When a sliding guard door shuts, something has to stop it, and a safety switch has to receive its tongue. The switch must not take the blow. One block per machine, 30 a year.

Origin: the shut door's leading edge, on the door rail's centre line, at table height; x points away from the door.
- Door foot: 52 wide, from height 30 to 70. The door weighs 8 kg and gets slammed.
- Tongue: on top of the foot, entering level at height 70.
- Switch: 140 × 40, its slot 14 above its base. Four M5 screws on x 45 and 135, 15 mm either side. It should start 5 mm behind the door's edge.
- Table: M6 threads at x 20 and 110 on the centre line.

The hood's front sheet stands 59 mm in front of the centre line.

The tongue enters at 70 and the switch's slot lies 14 above its base, so the block must be 56 high. That also puts its end face in the door foot's way from height 30 to 56. The foot strikes this face, while the switch starts 5 mm further back.

I mill it from solid 6061 and anodise it: 150 × 44 × 56 with 3 mm corners, a little larger than the switch all round.

The blow lands about 43 above the table and tries to tip the block over its far end. The first M6 screw is 130 mm from that end, so it sees only about 0.3 of the door's force.

Both M6 screws sit in deep counterbores with 14 mm of metal under their heads, which lets short screws do. The switch later covers them. Its own four M5 threads are 13 deep in the top.

The model, in build123d:

```python
"""Switch block. Stops the shut door, and carries the guard switch clear of its knocks."""

from math import acos, radians, sin, tan
from build123d import *

SWITCH_BLOCK, SWITCH_BLOCK_SCREWS_X = (150, 44, 56), (20, 110)  # from the shut door's edge
GUARD_SWITCH_SCREWS = [(x, s * 15) for x in (45, 135) for s in (-1, 1)]
UP, DOWN, LEFT, RIGHT, FORE, AFT = (0, 0, 1), (0, 0, -1), (-1, 0, 0), (1, 0, 0), (0, -1, 0), (0, 1, 0)
FACING = {UP: (0, 0, 0), DOWN: (180, 0, 0), FORE: (90, 0, 0), AFT: (-90, 0, 0), RIGHT: (0, 90, 0), LEFT: (0, -90, 0)}
METRIC = {3: (0.5, 3.4, 6.5, 5.5), 4: (0.7, 4.5, 8, 7), 5: (0.8, 5.5, 10, 8.5), 6: (1, 6.6, 11, 10), 8: (1.25, 9, 15, 13),
          10: (1.5, 11, 18, 16), 12: (1.75, 13.5, 20, 18), 16: (2, 17.5, 25, 24), 20: (2.5, 22, 33, 30)}


def at(x=0, y=0, z=0, way=UP, turn=0):
    """A place whose own z points the given way, turned about that z."""
    return Location((x, y, z), FACING[way]) * Rot(0, 0, turn)


def spots(points, level, way=UP):
    """Places on the face at that level which looks the given way; points are the two other coordinates, in order."""
    k = [abs(v) for v in way].index(1)
    return [at(*p[:k], level, *p[k:], way=way) for p in points]


def outline(points):
    """A face from corners (u, v) or (u, v, radius)."""
    edges, n = [], len(points)
    ends = []
    for k, p in enumerate(points):
        here, before, after = (Vector(*q[:2]) for q in (p, points[k - 1], points[(k + 1) % n]))
        if len(p) < 3 or not p[2]:
            ends.append((here, here))
            continue
        a, b = (before - here).normalized(), (after - here).normalized()
        half = acos(a.dot(b)) / 2
        ends.append((here + a * (p[2] / tan(half)), here + b * (p[2] / tan(half))))
        edges.append(Edge.make_three_point_arc(ends[-1][0], here + (a + b).normalized() * (p[2] / sin(half) - p[2]), ends[-1][1]))
    edges += [Edge.make_line(ends[k - 1][1], ends[k][0]) for k in range(n) if (ends[k - 1][1] - ends[k][0]).length > 1e-6]
    face = Face(Wire.combine(edges)[0])
    return face if face.normal_at().Z > 0 else -face


def rect(u0, u1, v0, v1, r=0):
    return outline([(u0, v0, r), (u1, v0, r), (u1, v1, r), (u0, v1, r)])


def pad(sketch, start, end, axis="Z", mode=Mode.ADD):
    """Extrudes a sketch along an axis; the sketch shows (x, y) for Z, (x, z) for Y and (y, z) for X."""
    plane, way = {"Z": (Plane.XY.offset(start), UP), "Y": (Plane.XZ.offset(-start), AFT), "X": (Plane.YZ.offset(start), RIGHT)}[axis]
    extrude([plane * f for f in sketch.faces()], amount=abs(end - start), dir=Vector(way) * (1 if end > start else -1), mode=mode)


def bore(places, *steps, point=False, lead=0):
    """Stepped holes (diameter, depth) into the faces at these places, with a lead-in and the drill's point if asked."""
    profile, top = [(0, 0), (steps[0][0] + 2 * lead, 0)] if lead else [(0, 0)], lead
    for d, depth in steps:
        profile += [(d, -top), (d, -depth)]
        top = depth
    profile.append((0, -top - (steps[-1][0] / 2 / tan(radians(59)) if point else 0)))
    tool = Solid.revolve(Plane.XZ * outline([(d / 2, z) for d, z in profile]), 360, Axis.Z)
    add([p * tool for p in places], mode=Mode.SUBTRACT)


def clearance(places, size, depth, sunk=0):
    """Clearance holes for a screw size, counterbored so deep."""
    bore(places, *([(METRIC[size][2], sunk)] if sunk else []), (METRIC[size][1], depth))


def tapped(places, size, depth, through=False):
    pitch = METRIC[size][0]
    bore(places, (size, depth)) if through else bore(places, (size, depth), (round(size - pitch, 1), depth + 3 * pitch), point=True)


length, w, h = SWITCH_BLOCK
with BuildPart() as block:
    pad(rect(0, length, -w / 2, w / 2, 3), 0, h)
    clearance(spots([(x, 0) for x in SWITCH_BLOCK_SCREWS_X], h), 6, h, h - 14)
    tapped(spots(GUARD_SWITCH_SCREWS, h), 5, 13)

result = block.part
```
